Background: a servo for model cars has a compound gear, made of this wheel and a pinion fixed in its middle. z = 0 is the wheel's lower face, on the gear's axis.
- Driving pinion: steel, module 0.4, 10 teeth, 20°, shifted out by 0.4 module, centres 9 mm, teeth from z = -0.4 to 2.2. The ratio is 35:10.
- Torque to pass on: about 0.34 N m at stall, in both directions.
- The pinion in the middle offers a seat 2.2 mm long: 12 teeth of module 0.5, shifted out by 0.3 module and turned down to 6.3 mm across.
- The output gear turns just below, its top at z = -0.4. Its 7 mm hub passes 11 mm from this axis.
- A fixed bush stands above, at z = 2.35.
- Greased, reversing; 20,000 a year.

The driving tooth pushes with 0.34 N m / 7 mm = 49 N on a 2.2 mm face. Between steel flanks that is roughly 1,250 MPa at the pitch point. Brass would bring it down only to about 1,000, far above what brass stands, so the wheel is cut from hardened and tempered 42CrMo4, whose flanks begin to yield near 1,600.

It has 35 teeth, shifted inward by 0.4 module to suit the pinion at 9 mm centres. That makes it 14.5 mm across and leaves about 0.3 mm to the output's hub.

The wheel is a plain disc 2.2 mm thick, as long as its seat. It is turned, broached and hobbed. The broached hole follows the pinion's shortened teeth: tight by 0.03 mm across the tips and 0.01 mm on the flanks, and just clear at the roots. The teeth carry the torque, so the press only has to keep the wheel in place.

CAD program (build123d, mm):

```python
"""Top wheel."""

from collections import namedtuple
from math import acos, cos, pi, radians, sin, tan
from build123d import *

Gear = namedtuple("Gear", "module teeth shift topping", defaults=[0])  # shift and topping in modules
PRESSURE_ANGLE, BACKLASH = 20, 0.025
TOP_WHEEL = Gear(0.4, 35, -0.4)
TOP_PINION = Gear(0.5, 12, 0.3)
TOP_WHEEL_H = 2.2
TOP_STUB_D = 6.3
STUB_PRESS = 0.03
STUB_NIP = 0.01
STUB_CLEAR = 0.03


def polar(r, angle):
    return r * cos(angle), r * sin(angle)


def tip_d(gear):
    return gear.module * (gear.teeth + 2 + 2 * gear.shift - 2 * gear.topping)


def root_d(gear):
    return gear.module * (gear.teeth - 2.5 + 2 * gear.shift)


def half_tooth(gear, r):
    """Half the angle that an involute tooth takes up at radius r."""
    pitch_r, a = gear.module * gear.teeth / 2, radians(PRESSURE_ANGLE)
    thick = gear.module * (pi / 2 + 2 * gear.shift * tan(a)) - BACKLASH
    at_r = acos(min(1, pitch_r * cos(a) / r))
    return thick / (2 * pitch_r) + tan(a) - a - tan(at_r) + at_r


def toothed(gear):
    """The outline of a spur gear, with a tooth on +x."""
    root, tip, step = root_d(gear) / 2, tip_d(gear) / 2, 2 * pi / gear.teeth
    radii = [root + (tip - root) * k / 4 for k in range(5)]
    with BuildSketch(mode=Mode.PRIVATE) as outline:
        with BuildLine():
            for k in range(gear.teeth):
                rising = [polar(r, k * step - half_tooth(gear, r)) for r in radii]
                falling = [polar(r, k * step + half_tooth(gear, r)) for r in radii]
                Spline(*rising)
                ThreePointArc(rising[-1], polar(tip, k * step), falling[-1])
                Spline(*falling)
                ThreePointArc(falling[0], polar(root, (k + 0.5) * step), polar(root, (k + 1) * step - half_tooth(gear, root)))
        make_face()
    return outline.sketch


def stub_hole(pinion, stub_d):
    """Corners of the broached hole that takes a pinion's shortened teeth: tight on their tips and flanks, just clear of their roots."""
    root, outer = root_d(pinion) / 2, (stub_d - STUB_PRESS) / 2
    inner = root + 0.3 * pinion.module
    flank = [(root + STUB_CLEAR, 0.8 * pi / pinion.teeth)]
    flank += [(r, half_tooth(pinion, r) - STUB_NIP / 2 / r) for r in (inner, (inner + outer) / 2, outer)]
    tooth = [(r, -a) for r, a in flank] + [(outer, 0)] + flank[::-1]
    return [polar(r, 2 * pi * k / pinion.teeth + a) for k in range(pinion.teeth) for r, a in tooth]


gear = TOP_WHEEL
height = TOP_WHEEL_H
hole = stub_hole(TOP_PINION, TOP_STUB_D)

with BuildPart() as part:
    with BuildSketch():
        add(toothed(gear))
        Polygon(*hole, align=None, mode=Mode.SUBTRACT)
    extrude(amount=height)

result = part.part
```
